Four aluminium posts rise through a delivery robot's body, and one piece must tie their tops together and carry the head; 2,000 a year. Taking x sideways and y to the rear from the body's axis, the posts are tapped M5 at (±135, −95) and (±135, 35). Above sits a plastic cap with M4 threads at (±157, −62) and (±137, 70), whose places vary a little with shrinkage and on which people lean with up to 200 N in all; a sensor bracket with M4 clearance holes comes down on (±80, −126). It also carries a computer board with holes 92 × 64 apart round (0, −72) and two speakers with holes at x = ±134, 40 mm before and behind y = −35, while a 20 mm lamp pokes up at (0, 20) and a sliding door needs the middle free behind y = 80.

A flat 2 mm sheet of 5052 aluminium joins the posts and holds everything on one level, so it needs only laser cutting. 5.5 mm holes take the posts' M5 screws.

The cap's load matters most. Each of its screws is within about 40 mm of a post, so the sheet bends over short arms only; the full 200 N on one corner is to be tested. Those holes are 5 mm for M4 screws, which lets each thread be 0.5 mm out of place.

Two pressed-in M4 nuts take the sensor bracket, because nobody can hold a nut under the plate once the head is built. Pressed-in standoffs carry computer and speakers.

Between the posts the rear edge stops at y = 45, well short of the door. Only two tabs run back to y = 80, out at the sides, for the cap's rear screws. A 30 mm hole leaves room round the lamp.

The part in FreeCAD (millimetres):

```python
"""Head plate."""

import FreeCAD as App
import Part
from FreeCAD import Vector

SIDES = (1, -1)
SHEET_T = 2
CLEAR = {3: 3.4, 4: 4.5, 5: 5.5, 6: 6.6}
WIDE_HOLE = 5
CLINCH = {3: (4.2, 6.3, 1.5), 4: (5.4, 7.9, 2), 5: (6.4, 8.7, 2)}  # self-clinching nuts: hole, body, height
STANDOFF_D = 4.2


def mirrored(*points):
    return [(s * p[0], *p[1:]) for p in points for s in SIDES]


def corners(x, y, width, length):
    return [(x + i * width / 2, y + j * length / 2) for i in SIDES for j in SIDES]


UPRIGHT_X = 135
UPRIGHT_Y = (-95, 35)
UPRIGHTS = mirrored(*[(UPRIGHT_X, y) for y in UPRIGHT_Y])
CAP_SCREWS = mirrored((157, -62), (137, 70))
SENSOR_SCREWS = mirrored((80, -126))
SPEAKERS = mirrored((134, -35))
SPEAKER_PITCH = 80
HEAD_COMPUTER_Y = -72
SPEAKER_SCREWS = [(x, y + s * SPEAKER_PITCH / 2) for x, y in SPEAKERS for s in SIDES]
HEAD_COMPUTER_SCREWS = corners(0, HEAD_COMPUTER_Y, 92, 64)
LAMP_Y = 20
LAMP_D = 20


def both_sides(points):
    """An outline from its half at +x."""
    return [(-x, y) for x, y in reversed(points) if x] + list(points)


def pierce(shape, points, d):
    return shape.cut([Part.makeCylinder(d / 2, SHEET_T + 2, Vector(x, y, -1)) for x, y in points])


outline = [Vector(x, y, 0) for x, y in both_sides([(100, -136), (100, -106), (146, -106), (167, -68), (167, 10), (146, 80), (122, 80), (110, 45)])]
part = Part.Face(Part.makePolygon(outline + outline[:1])).extrude(Vector(0, 0, SHEET_T))
part = part.makeFillet(5, [e for e in part.Edges if e.BoundBox.ZLength > SHEET_T / 2])
part = pierce(part, [(0, LAMP_Y)], LAMP_D + 10)
part = pierce(part, UPRIGHTS, CLEAR[5])
part = pierce(part, CAP_SCREWS, WIDE_HOLE)
part = pierce(part, SENSOR_SCREWS, CLINCH[4][0])
part = pierce(part, SPEAKER_SCREWS + HEAD_COMPUTER_SCREWS, STANDOFF_D)

result = part
Part.show(result)
```
